Two upright side plates of a fork carriage, 25 mm thick with inner faces 440 mm apart, are joined low down by a bridge. Near the top they still need a connection.

There, each plate is pushed forward with up to 31 kN by a pivot, 236 mm from the carriage's centre, and held back by a roller at 268 mm. The offset tries to twist the plates about the vertical. They must stay parallel, because the pivot seats are bored in line.

Room, with y from the plates' rear edge and z from the pivot's axis: lift chains and hoses run upright at y 10 to 35, and a 60 mm bar lies across at y 157 to 217, through the pivots. Just inside the plates, the round ends of two tilting arms turn about that bar; they reach back to y 135 and up to z 52. The plates reach to z 110 and, above their pivot bosses, to y 139. The truck lifts 3 t, and 150 are built a year.

A plate is twisted by up to 31 kN × 32 mm = 1.0 kN m, and its twin the other way, so the connection bends in the level plane with up to that moment. A flat bar section of 90 × 20 mm, standing on edge, has 90 × 20²/6 = 6,000 mm³ that way. That gives 165 MPa if it works alone, and the bridge below takes a share.

The 20 mm thickness passes easily between the chains and the tilting arms. The 90 mm height fits between the pivot's axis and the plates' top edge and gives a long weld at each end.

It is a plain rectangle, 440 × 90 × 20 mm, laser-cut from S355 to the exact distance between the plates. Cut square, it also sets that distance while the carriage is tacked together, before the seats are bored.

The part in CadQuery (millimetres):

```python
"""Carriage tie, drawn lying flat: x across the carriage, y up, z toward the plates' rear edge.
The origin, mid-length on the front face, stands at y 119 and z 55 in the carriage."""

import cadquery as cq

PLATE_T = 25
CHANNEL_T = 20
ROLLER_GAP = 45
OUTER_X = 375
INNER_X = OUTER_X - CHANNEL_T - ROLLER_GAP
TIE_T = 20
CARRIAGE_X = INNER_X - CHANNEL_T - ROLLER_GAP
CARRIAGE_IN = CARRIAGE_X - PLATE_T

result = cq.Workplane("XY").box(2 * CARRIAGE_IN, 90, TIE_T, centered=(True, True, False))
```
